This is the arm of a trailer jack's folding crank. It is joined to the flat back of a yoke, the datum, and leads to a grip that spins. Lifting 53.4 kN takes 116 N m, and the hand should push at most 320 N; a rough user may push 600 N. In use, the jack's 24.85 mm shaft passes through the yoke and reaches 12 mm into the arm, which must hold it in line.

The grip is a sleeve 100 mm long with a 34 mm bore. A bead rolled into it, 44 mm from its outer end, narrows it to 29.6 mm and keeps it on. Folded, the crank hangs from a pivot 53 mm behind the datum and 654 mm above the ground, and leans on the jack's body, 69 mm inward of the pivot. It must stay off the ground. Rain and salt; 4,000 a year.

The throw of 365 mm keeps the hand force to 116 / 0.365 = 318 N. A throw of 336 mm would leave 116 / 0.336 = 345 N, 25 N over the limit. The arm is S355 tube, 32 x 3.5 mm, bent twice into a Z. Its 25 mm bore needs only a light cut to 25.25 mm, 16 mm deep, to take the shaft's end with 4 mm to spare.

A 600 N push at the grip's middle, 299 mm out, bends the arm at the yoke with 179 N m and twists it with 219 N m. In the drilled section that is about 133 MPa, well under yield.

Both bends have a radius of 64 mm, two diameters, so one tool makes them. Folded, the lower one leans on the body and the grip's end hangs about 100 mm above the ground.

The last straight is 137 mm long, for the 100 mm grip. The 32 mm tube leaves 1 mm a side inside it. A groove is rolled in before the grip goes on, 1.9 mm deep to 28.2 mm, so that the grip's bead runs free but cannot come off.

The part in CadQuery (millimetres):

```python
"""Crank arm. A groove is rolled into it before the grip goes on, deeper than the grip's bead.
The origin is the folding pivot; the yoke's back, the datum, lies at x = 53."""

import cadquery as cq

YOKE_BASE = 53
SOCKET, SOCKET_DEEP = 25.25, 16  # drilled through the yoke into the arm, for the shaft's end
ARM_D, ARM_WALL, ARM_R, ARM_FIRST, THROW, ARM_LAST = 32, 3.5, 64, 199, 365, 201  # round in its bends
GRIP_L = 100
GRIP_PAST = 2
BEAD_AT = 56
GROOVE_R, GROOVE_DEEP = 6, 1.9
ARM_END = ARM_FIRST + ARM_LAST
GRIP_X = ARM_END + GRIP_PAST - GRIP_L


def bent_arm():
    path = (
        cq.Workplane("XZ")
        .moveTo(YOKE_BASE, 0)
        .lineTo(ARM_FIRST - ARM_R, 0)
        .tangentArcPoint((ARM_R, -ARM_R))
        .lineTo(ARM_FIRST, ARM_R - THROW)
        .tangentArcPoint((ARM_R, -ARM_R))
        .lineTo(ARM_END, -THROW)
    )
    base = cq.Workplane("YZ", origin=(YOKE_BASE, 0, 0))
    tube = base.circle(ARM_D / 2).circle(ARM_D / 2 - ARM_WALL).sweep(path)
    socket = cq.Workplane("YZ", origin=(YOKE_BASE, 0, 0)).circle(SOCKET / 2).extrude(SOCKET_DEEP)
    return tube.cut(socket)


groove = ARM_D / 2 - GROOVE_DEEP + GROOVE_R
bead = (GRIP_X + BEAD_AT, 0, -THROW)


def ring(r):
    """A torus around the arm's last leg, where the bead sits."""
    return (
        cq.Workplane("XZ", origin=bead)
        .moveTo(0, groove)
        .circle(r)
        .revolve(360, (0, 0, 0), (1, 0, 0))
    )


bulge = ring(GROOVE_R + ARM_WALL).intersect(
    cq.Workplane("YZ", origin=bead).circle((ARM_D - ARM_WALL) / 2).extrude(ARM_D / 2, both=True)
)
arm = bent_arm().union(bulge).cut(ring(GROOVE_R))

result = arm
```
